- If a robot carriage overruns its track, it meets rubber-like buffers. This part is what each buffer hits.
- Datum: the buffer's axis, which lies along the travel. The buffer is 90 mm across, with a flat front about 70 mm across.
- Carried by: the end edge of the steel carriage plate, which spans from 14.3 mm below the axis to 10.7 mm above. The edge may be cut back locally.
- Room: the rail's top is 46 mm below the axis, a cover's lip 45 mm above. The carriage's side edge is 51 mm outboard. A runner block begins 14.5 mm behind the carriage's end face.
- Load: up to 1.0 kJ per buffer, with a peak of about 50 kN (estimate), rarely.
- Yearly need: 160.

The carriage's edge is only 25 mm high, and a soft buffer 90 mm across would fold round it. A plate set into that edge spreads the blow over the buffer's whole flat front.

I make it 90 mm wide and 80 mm high. The height leaves about 6 mm to the rail below and 5 mm to the cover's lip above.

Thickness is 12.7 mm, which fits in front of the runner block. The part of the plate above the carriage takes about 31 % of 50 kN, centred 10 mm up. That is 156 Nm on a section 90 × 12.7 mm, or about 65 MPa. S235 carries this easily.

It is laser-cut, with 6 mm corner radii and no holes, because it is welded to the carriage plate.

CAD program (build123d, mm):

```python
"""Striker. x lies across the travel, y up and z along it; the origin, at the middle of one face, sits 3 mm outboard of the buffer's axis."""

from build123d import *

MIDDLE = ((0, 0),)


def level(z=0, x=0, y=0, way=1):
    """A face that looks along z."""
    return Plane((x, y, z), (1, 0, 0), (0, 0, way))


PLATE_S = 12.7
STRIKER_SIZE = (90, 80)  # each takes a buffer's whole face


def slab(face, size, start, end, mode=Mode.ADD, at=MIDDLE, taper=0):
    """size: wide, long and, if its corners are round, their radius."""
    with BuildSketch(face.offset(start)) as sketch, Locations(*at):
        RectangleRounded(*size) if len(size) == 3 else Rectangle(*size)
    extrude(sketch.sketch, end - start, dir=face.z_dir, taper=taper, mode=mode)


with BuildPart() as plate:
    slab(level(), (*STRIKER_SIZE, 6), 0, PLATE_S)

result = plate.part
```
